At the back of a robot joint's motor, a small carrier turns with the hollow rotor shaft at up to 3,000 rpm. It holds a magnetic code ring, and steadies the slow output tube that runs through the shaft. 600 a year.

Zero is the shaft's shoulder; rearward is positive.
- Shaft end: 18.5 mm across, from 0 to 2.5 mm.
- Fixed brake round it: 24 mm bore, back face at 5.3 mm.
- Bearing for the 15 mm output tube: 21 mm outside, from 2.9 to 6.9 mm.
- Code ring: 30.2 mm bore, 37 mm outside, 2.1 mm thick, its back at 6.5 mm. It must run true.
- Output's own code disc: 29 mm across, starting at 7.4 mm, turning at a different speed.

Loads are a few grams of ring and the tube's slight sway. The space is closed and dry.

Three seats have to run true with each other: shaft, bearing and code ring. I turn them in 6061, which cuts cleanly in thin walls and is strong enough for loads this small.

The brake's 24 mm bore decides the barrel. At 23 mm outside it clears by 0.5 mm all round and leaves a 1 mm wall over the bearing. A press fit would strain that wall and the thin bearing, so the bearing is bonded into a seat with 0.025 mm of play. The shaft bore, 18.54 mm, is bonded too.

Behind the brake the hub widens to a 37 mm flange, 0.8 mm thick, which starts 0.4 mm clear of the brake. The code ring's back is glued to it, and a step 0.4 mm high centres the ring's bore. The hub ends at 6.9 mm, so 0.5 mm remains to the output's disc.

The part in FreeCAD (millimetres):

```python
"""Large encoder hub. The shaft's shoulder lies at z = -72.2, and rearward is -z."""

import math
import FreeCAD as App
import Part
from FreeCAD import Vector

EDGE = 0.3
SLIP = 0.04
BOND = 0.025
SPIGOT = 1.5
LIP = 0.8
BEARINGS, BEARING_W = {"6700": (5, 6.1, 7.5), "6702": (7.5, 8.9, 10.5), "6704": (10, 11.6, 13.5)}, 4  # radii of bore, inner ring and outside
MOTOR_CODE_R = (15.1, 18.5)


class Module:
    """A joint module's sizes, and the levels along its axis that follow from them."""

    def __init__(self, race_l, cup_l, stack, winding, bearing, tube_bearing, plate_t, brake_l):
        journal_r = BEARINGS[bearing][0]
        self.tube_bearing_r = BEARINGS[tube_bearing][2]
        self.tail_r = journal_r - 0.75
        cup_end = -race_l - cup_l
        nose = cup_end - 0.5
        seat_front = nose - LIP
        seat_back = seat_front - BEARING_W
        stack_front = seat_back - 1.2
        stack_back = stack_front - stack
        plate_front = stack_back - winding - 0.5
        housing_back = plate_front - SPIGOT
        brake_seat = housing_back - plate_t
        brake_back = brake_seat - brake_l
        self.tail, self.tube_bearing_back, self.code_seat = (brake_back + z for z in (5.3, -1.6, -1.2))


LARGE = Module(
    race_l=9, cup_l=26,
    stack=19, winding=2.5, bearing="6704", tube_bearing="6702",
    plate_t=2.5, brake_l=10)


def half_section(points):
    """The closed outline of a turned shape, from (r, z) corners; a third number chamfers the corner."""
    corners = [Vector(r, 0, z) for r, z in eased(points)]
    return Part.Face(Part.makePolygon(corners + corners[:1]))


def eased(points):
    """The corners of a closed outline, with each chamfer drawn out as two."""
    out = []
    for k, (r, z, *size) in enumerate(points):
        for other in (points[k - 1], points[(k + 1) % len(points)]) if size else ():
            share = size[0] / math.dist((r, z), other[:2])
            out.append((r + (other[0] - r) * share, z + (other[1] - z) * share))
        out += [] if size else [(r, z)]
    return out


def encoder_hub_profile(m):
    """It carries the motor's code ring, and the bearing that keeps the output tube's end and its ring on the axis."""
    bore_r, seat_r, barrel_r, step_r, rim_r = m.tail_r + SLIP / 2, m.tube_bearing_r + BOND / 2, m.tube_bearing_r + 1, MOTOR_CODE_R[0] - SLIP / 2, MOTOR_CODE_R[1]
    flange, shoulder = m.code_seat + 0.8, m.tube_bearing_back + BEARING_W
    return [(barrel_r, m.tail, EDGE), (barrel_r, flange), (rim_r, flange, 0.2), (rim_r, m.code_seat), (step_r, m.code_seat), (step_r, m.tube_bearing_back),
            (seat_r, m.tube_bearing_back, EDGE), (seat_r, shoulder), (bore_r, shoulder), (bore_r, m.tail, 0.1)]


m = LARGE

hub = half_section(encoder_hub_profile(m)).revolve(Vector(0, 0, 0), Vector(0, 0, 1), 360)

result = hub
Part.show(result)
```
